- Holds a landing camera and a laser range finder inside the round nose of a drone's pod, looking straight down.
- Datum: the pod's seam, z = 0, measured downward; x forward.
- The sensors' backs lie at z = 78.5, centred at x = 290, y = ±13. Each is 22 mm long in x, 20 wide and 9 high, with a 12 mm lens that stands 3 mm further out. Two M2.5 threads in each back are 14 mm apart along x.
- Below them is the nose's thin plastic skin (surface supplied). Its outside lies about 98 mm below the seam at x = 290 and slopes up toward the nose at about 30 degrees. It has a 16 mm window under each lens. Nothing else is near to hold on to.
- Load: 19 g of sensors, with rotor vibration. They must keep their aim.
- Number: 100 a year.

The sensors must look straight down from a skin that slopes by 30 degrees, so the part's real work is to turn a slanted, curved surface into a level one. I print it in PA12: the feet take the skin's exact shape, and a hundred a year need no tool.

It is a small table. The plate is 24 x 62 mm and 2.5 mm thick, with four 2.9 mm holes, so that M2.5 screws reach the sensors' backs from above. At each end a leg 6 mm wide goes down to the skin and is bonded there, with 0.1 mm for the adhesive. No screw pierces the nose.

The legs stand 50 mm apart inside. The two sensors together take 46 mm, which leaves 2 mm at each side, and the view through both windows stays free.

With only 19 g to hold, the broad, short legs are there for stiffness, so that the aim doesn't wander with vibration.

The part in build123d (millimetres):

```python
"""Sensor bridge. Bonded into the pod's nose; holds camera and range finder over their windows"""

import math
from functools import cache
from build123d import *

FORM_DRAFT = 3
CLEAR = {2.5: 2.9, 3: 3.4, 4: 4.5, 5: 5.5}  # clearance holes, ISO 273
BOND = 0.2
POD_WALL = 1.3
POD_BACK = -205
POD_ROWS = [(152, 140, 133, 15), (175, 139.5, 132, 17), (205, 136, 127.5, 23), (252, 126, 116, 38), (302, 102, 91, 48), (332, 70, 62, 44), (348, 39, 35, 30), (355, 6, 5.6, 5)]
_, POD_W, POD_H, POD_R = POD_ROWS[0]
SENSOR_X = 290
SENSOR_Y = 13
SENSOR_Z = 78.5
SENSOR_PITCH = 14
BRIDGE_L, BRIDGE_W, BRIDGE_T, BRIDGE_LEG = 24, 62, 2.5, 6


def tan(degrees):
    return math.tan(math.radians(degrees))


LOW = (Align.CENTER, Align.CENTER, Align.MIN)


def even(rows, count):
    """Rows at even steps on smooth curves through the given ones."""
    steps = [math.hypot(b[0] - a[0], max(abs(v - u) for u, v in zip(a[1:3], b[1:3]))) for a, b in zip(rows, rows[1:])]
    rates = [[(v - u) / h for u, v in zip(a, b)] for a, b, h in zip(rows, rows[1:], steps)]
    slopes = [rates[0], *([2 * p * q / (p + q) if p * q > 0 else 0 for p, q in zip(a, b)] for a, b in zip(rates, rates[1:])), rates[-1]]
    out = []
    for i in range(count):
        s, k = i * sum(steps) / (count - 1), 0
        while k < len(steps) - 1 and s > steps[k]:
            s, k = s - steps[k], k + 1
        t, h = s / steps[k], steps[k]
        out.append([(1 + 2 * t) * (1 - t) ** 2 * a + t * (1 - t) ** 2 * h * p + t * t * (3 - 2 * t) * b + t * t * (t - 1) * h * q
                    for a, b, p, q in zip(rows[k], rows[k + 1], slopes[k], slopes[k + 1])])
    return out


def inset(rows, wall, sizes):
    """The rows of a body one wall smaller; the given number of sizes follows each row's station."""
    out = []
    for k, row in enumerate(rows):
        a, b = rows[max(k - 1, 0)], rows[min(k + 1, len(rows) - 1)]
        slopes = [(b[i] - a[i]) / (b[0] - a[0]) for i in range(1, sizes + 1)]
        shift = wall * slopes[0] / math.hypot(1, slopes[0])
        out.append((row[0] + shift, *(size + s * shift - wall * math.hypot(1, s) for size, s in zip(row[1:], slopes)), *row[sizes + 1:]))
    return out


def pod_section(half, high, radius):
    with BuildSketch() as section:
        Polygon((half + 10 * tan(FORM_DRAFT), -10), (half - high * tan(FORM_DRAFT), high), (high * tan(FORM_DRAFT) - half, high), (-half - 10 * tan(FORM_DRAFT), -10), align=None)
        fillet(section.vertices().group_by(Axis.Y)[-1], radius)
    return section.sketch


@cache
def pod_body(wall):
    """Half the pod, with a skirt past the seam and past the door."""
    rows = [(POD_ROWS[0][0], POD_W - wall, POD_H - wall, POD_R)] + inset(even(POD_ROWS, 14), wall, 2)[1:]
    sections = [Plane.YZ.offset(x) * pod_section(half, high, min(radius - wall, 0.88 * high)) for x, half, high, radius in rows]
    with BuildPart() as part:
        loft(sections)
        extrude(sections[0], amount=POD_BACK - 15 - POD_ROWS[0][0])
    return part.part


SENSOR_PLACES = [(SENSOR_X, y) for y in (-SENSOR_Y, SENSOR_Y)]
SENSOR_SCREWS = [(x + k * SENSOR_PITCH / 2, y) for x, y in SENSOR_PLACES for k in (1, -1)]

with BuildPart() as part:
    with Locations((SENSOR_X, 0, SENSOR_Z - BRIDGE_T)):
        Box(BRIDGE_L, BRIDGE_W, 40, align=LOW)
    with Locations((SENSOR_X, 0, SENSOR_Z)):
        Box(BRIDGE_L, BRIDGE_W - 2 * BRIDGE_LEG, 40, align=LOW, mode=Mode.SUBTRACT)
    add(pod_body(POD_WALL + BOND / 2), mode=Mode.INTERSECT)
    with Locations(*[(x, y, SENSOR_Z) for x, y in SENSOR_SCREWS]):
        Hole(CLEAR[2.5] / 2, BRIDGE_T)

result = part.part
```
